The valve block on a vacuum gripper needs a cover against knocks and cardboard dust. It travels with the gripper, so it should be light.

Datum: the underside of the gripper's plate, below the valve's centre.

- Plate: 64 mm wide and 12 thick, with M4 threads in both long edges, 30 mm inward and outward of the datum, at half thickness.
- Valve: 50 long, 28 wide and 40 high, standing on the plate. Its ports reach 35 mm inward and outward.
- Inward end: lines leave 7 mm to either side of the middle at 24 mm height, and on the middle at 42.
- Outward end: lines enter 7 mm to either side at 24 mm.
- The thickest line is an 8 mm tube.
- Outward, a bracket stands 54 mm from the datum.

40 covers are needed each year.

Five openings, a closed top and a fit over a plate would take several folds and welds in sheet, and 40 a year does not pay for a mould. I have it sintered in PA12, open side up, which gives all of that in one piece.

Outside it is 106 x 70 x 74 mm, with walls just under 3 mm and edges rounded to 4. Its outward end stops 1 mm short of the bracket.

The inside is 64.4 mm wide, so the side walls drop over the plate's edges with 0.2 mm to spare on each. The end walls stop 12 mm higher and rest over the plate. Four 4.5 mm holes in the side walls meet the M4 threads.

The line openings are 11 mm, which lets an 8 mm tube pass with some slack. Two of them 14 mm apart still have 3 mm of wall between them.

The part in OpenSCAD (millimetres):

```openscad
// Valve box. Drops over the valve and the end of the gripper plate.

$fn = 96;
eps = 0.01;

CLEAR_4 = 4.5;
GRIPPER_T = 12;
GRIPPER_WING = [-125, 226, 64];
VALVE_BOX = [106, 70, 74];
VALVE_BOX_WALL = 3;
VALVE_BOX_SCREWS = [-30, 30];
SIDES = [-1, 1];

VALVE_PORT_Y = 7;
VALVE_PORT_Z = GRIPPER_T + 12;
VALVE_PLUG_Z = GRIPPER_T + 30;
VALVE_INLETS = [
    [-VALVE_PORT_Y, VALVE_PORT_Z],  // air
    [VALVE_PORT_Y, VALVE_PORT_Z]    // switch
];
VALVE_OUTLETS = [
    [-VALVE_PORT_Y, VALVE_PORT_Z],  // air
    [VALVE_PORT_Y, VALVE_PORT_Z],   // release
    [0, VALVE_PLUG_Z]               // switch
];

length = VALVE_BOX[0];
width = VALVE_BOX[1];
height = VALVE_BOX[2];
wall = VALVE_BOX_WALL;
inside = GRIPPER_WING[2] + 0.4;
corner_r = 4;
port_d = 11;

// Block centred in x and y, standing on z = 0
module block_on(size) {
    translate([-size[0] / 2, -size[1] / 2, 0])
        cube(size);
}

// Round post with a domed top
module post(r, h) {
    rotate_extrude()
        polygon(concat(
            [[0, 0], [r, 0]],
            [for (i = [0 : $fn / 4])
                let (a = i * 360 / $fn)
                [r * cos(a), h - r + r * sin(a)]]
        ));
}

// Box with rounded upright and top edges
module shell(r) {
    hull()
        for (x = SIDES, y = SIDES)
            translate([x * (length / 2 - r), y * (width / 2 - r), 0])
                post(r, height);
}

difference() {
    shell(corner_r);

    // Room for the valve
    translate([0, 0, -eps])
        block_on([length - 2 * wall + 0.6, inside, height - wall + eps]);

    // Slot for the gripper plate
    translate([0, 0, -eps])
        block_on([length + 2 * eps, inside, GRIPPER_T + eps]);

    // Screws into the edges of the plate
    for (x = VALVE_BOX_SCREWS)
        translate([x, 0, GRIPPER_T / 2])
            rotate([90, 0, 0])
                cylinder(d = CLEAR_4, h = width + 2 * eps, center = true);

    // Ports in the end walls
    for (s = SIDES)
        for (p = s < 0 ? VALVE_OUTLETS : VALVE_INLETS)
            translate([s * (length / 2 - wall), p[0], p[1]])
                rotate([0, s * 90, 0])
                    cylinder(d = port_d, h = wall + eps);
}
```
